This piece closes the underside of a balancer's outer arm, a channel of 2.66 mm S355, 128 mm square outside and 122.7 mm wide inside. It runs from 78 mm behind the elbow axis, the datum, to 1,313 mm ahead. These pass through it on the centreline: a 76.2 mm elbow socket at 0, a valve's 22 mm neck at 566, and hose grommets for 25 mm holes at 790 and 1,254. Screws and necks pass through it too: M5 screws 33 mm each side at 44.2 and 581.8; M4 screws on the centreline at 762 and 818; M12 necks 25 mm each side at 1,290. The channel's top has the same socket hole. The arm bends with 2.5 kN m at the elbow. Sixty are needed yearly.

The floor is the lower flange of a box beam, so it gets the channel's own steel and thickness, 2.66 mm S355, and both weld alike. It is a flat laser-cut plate, 122.7 × 1,391 mm, that fits between the channel's edges.

The weakest section crosses the socket. With 76.5 mm holes in top and floor, 1.89 million mm⁴ remain, and 2.5 kN m × 64 mm / 1.89 million mm⁴ = 85 MPa, even if the socket helps nothing.

The holes leave room for weld shrinkage: 0.3 mm over the socket, 6.6 mm for M5, 4.5 mm for M4 and 12.5 mm for the M12 necks. The valve's neck gets 25 mm, the size that the grommets need anyway. Between the two grommets the floor has no access opening. The 34.9 mm wide hose duct that the M4 screws hold lies along it inside, so a 44 mm opening at 1,158 mm would have at most 4.5 mm free on each side. No part would pass through it, and it would only let dirt in.

The part in build123d (millimetres):

```python
"""Arm floor. Welded between the channel's edges."""

import math
from build123d import *

OUTER_ARM = 1290
LIFT = 1800
FALLS = 4  # of each rope
T10 = 9.53
ELBOW_SOCKET_D = 76.2
ARM_W = 128
ARM_REAR = 78
ARM_TIP = -1297
NOSE_ANGLE = 14
ARM_WALL = 2.66
HALF = ARM_W / 2
INSIDE = HALF - ARM_WALL
HOSE_IN_Y, HOSE_OUT_Y = -790, -1254
DUCT_SCREWS_Y = (-762, -818)
ROPE_X = 25
STROKE = LIFT / FALLS
PISTON_L = 26
BUFFER_T = 3
TIE_SCREWS = 66
FRONT_CAP_Y, FRONT_FLANGE, FRONT_SPIGOT, REAR_FLANGE, REAR_SPIGOT = -577, 22, 14, 4, 6
BARREL_Y, BARREL_L = FRONT_CAP_Y + FRONT_FLANGE, FRONT_SPIGOT + STROKE + PISTON_L + 2 * BUFFER_T + REAR_SPIGOT
TIE_PLATES_Y = (FRONT_CAP_Y - T10, BARREL_Y + BARREL_L + REAR_FLANGE)
PORT_Y = FRONT_CAP_Y + FRONT_FLANGE / 2


def span(u0, u1, v0, v1, mode=Mode.ADD):
    """A rectangle between its limits."""
    with Locations(((u0 + u1) / 2, (v0 + v1) / 2)):
        Rectangle(abs(u1 - u0), abs(v1 - v0), mode=mode)


def cut_holes(d, spots):
    with Locations(*[spot[:2] for spot in spots]):
        Circle(d / 2, mode=Mode.SUBTRACT)


TIE_SCREW_SPOTS = [(side * TIE_SCREWS / 2, y + T10 / 2, -HALF) for y in TIE_PLATES_Y for side in (1, -1)]
NOSE_LEAN = HALF * math.tan(math.radians(NOSE_ANGLE))

with BuildPart() as p:
    with BuildSketch():
        span(-INSIDE, INSIDE, ARM_TIP - NOSE_LEAN, ARM_REAR)
        cut_holes(12.5, [(side * ROPE_X, -OUTER_ARM) for side in (1, -1)])
        # Ways for the elbow's socket, the blocking valve, the hoses and the screws of the lift unit and the duct
        cut_holes(ELBOW_SOCKET_D + 0.3, [(0, 0)])
        cut_holes(25, [(0, y) for y in (PORT_Y, HOSE_IN_Y, HOSE_OUT_Y)])
        cut_holes(6.6, TIE_SCREW_SPOTS)
        cut_holes(4.5, [(0, y) for y in DUCT_SCREWS_Y])
    extrude(amount=ARM_WALL)

result = p.part
```
